A flared inlet is wanted for the front of a model jet's fan duct. Some owners remove it, so it must come off without damage and go back on.

- Datum: the duct's flat front shoulder, 55.4 mm across, on which the part sits.
- Ahead of the datum the duct has a spigot 52.5 mm in diameter and 2.5 mm high, with a bore of 50.9 mm at its end.
- The spigot carries three barbs at 120°, each 0.4 mm high. Their undersides slope at 45° and start 1.1 mm ahead of the datum.
- Room: 70 mm in diameter, 15 mm forward.
- Air enters from all round at up to 62 m/s in the bore, and its suction pulls the part forward with about 4 N.
- Used outdoors, in damp and dry air.
- Quantity: 30,000 a year.

The part must flex over the barbs and keep its size in damp air, so I choose ABS, which takes up far less water than nylon. A two-plate mould parts round the lip.

The flare opens from the duct's 50.9 mm bore to a 63 mm lip in a smooth curve, so the air has no step to separate from. The lip ends in a full round of 0.45 mm radius, because a feather edge would fill badly and chip.

The socket is 52.7 mm across, 0.2 mm over the spigot, with a groove at 53.3 mm for the barbs. The groove's ramp is also 45°, so the ring can be pulled off. To strip from the mould, the socket must stretch over the core's bead by 0.6 mm in diameter, or 1.1%, which ABS bears. But the mould's rear half also encloses the ring's outside and leaves it no room to stretch. So the socket's core must first move 5 mm forward with the ring, which gives the rear wall 0.7 mm of room in the cavity's flare, and only then is the ring pushed off the core. I set the ramp 0.1 mm into the barbs' undersides: they draw the ring down on the shoulder and it can't rattle.

CAD program (FreeCAD, mm):

```python
"""Intake ring."""

from math import cos, radians, sin, tan
import FreeCAD as App
import Part
from FreeCAD import Vector

DRAFT = tan(radians(0.7))
PLAY = 0.2
CAP_CONE_H = 6
CAP_RIM_H = 1
FLUX_L = 13
BASE_H = 5.5
DUCT_L = 29
DUCT_BORE, SPIGOT_D, SPIGOT_H = 50.7, 52.5, 2.5  # the bore holds at the blades
BARB = 0.4
BARB_AT = 1.1
BARB_PRELOAD = 0.1  # the ring's ramp is drawn this far into the barbs, which pull it down on the duct's shoulder
SEAT_DROP = 7.5
SEAT_H = 14.5
LIP_D, RING_H, RING_D, RING_STRAIGHT = 63, 8.3, 55, 3
LIP_R = 0.45  # a full round in place of a thin edge
BLADE_H = 5
BLADE_FOOT = 1.2
BELL_GAP = 1
HUB_GAP = 1
FLUX_Z = CAP_CONE_H + CAP_RIM_H
MOUNT_Z = FLUX_Z + FLUX_L + BELL_GAP + BASE_H
DUCT_Z = MOUNT_Z + SEAT_DROP
ROTOR_Z = DUCT_Z + SEAT_H + HUB_GAP


def bore_r(z):
    """The duct's inner radius at z above its rear rim."""
    return DUCT_BORE / 2 + (z - (ROTOR_Z - DUCT_Z + BLADE_FOOT + BLADE_H / 2)) * DRAFT


def rim(angle):
    """The point of the lip's round at an angle in degrees."""
    return lip + Vector(cos(radians(angle)), 0, sin(radians(angle))) * LIP_R


def tangent_arc(start, heading, end):
    """The arc that leaves start along the unit vector heading and ends at end."""
    chord = end - start
    along = chord * (1 / chord.Length)
    mid = start + (heading + along) * (chord.Length / 2 / (1 + heading.dot(along)))
    return Part.Arc(start, mid, end).toShape()


socket, groove, lip = (SPIGOT_D + PLAY) / 2, SPIGOT_D / 2 + BARB, Vector(LIP_D / 2 - LIP_R, 0, RING_H - LIP_R)
throat, waist = (bore_r(DUCT_L), SPIGOT_H), (RING_D / 2 + 2 * RING_STRAIGHT * DRAFT, RING_STRAIGHT)
ramp = [(r, BARB_AT + BARB_PRELOAD + r - SPIGOT_D / 2) for r in (groove, socket)]

points = [
    Vector(r, 0, z)
    for r, z in [
        throat, (groove - 0.2, SPIGOT_H), (groove, SPIGOT_H - 0.3), *ramp,
        (socket, 0.4), (socket + 0.2, 0), (RING_D / 2 - 0.2, 0), (RING_D / 2, 0.2), waist,
    ]
]

# the inner and the outer flare, arcs that leave the lip's round at a tangent and end at the throat and the waist
lip_round = Part.Arc(rim(-72), rim(12), rim(96)).toShape()
bell = tangent_arc(rim(96), Vector(-sin(radians(96)), 0, cos(radians(96))), points[0])
flare = tangent_arc(rim(-72), Vector(sin(radians(-72)), 0, -cos(radians(-72))), points[-1])

profile = Part.Wire([lip_round, bell, *Part.makePolygon(points).Edges, flare])
result = Part.Face(profile).revolve(Vector(0, 0, 0), Vector(0, 0, 1), 360)
Part.show(result)
```
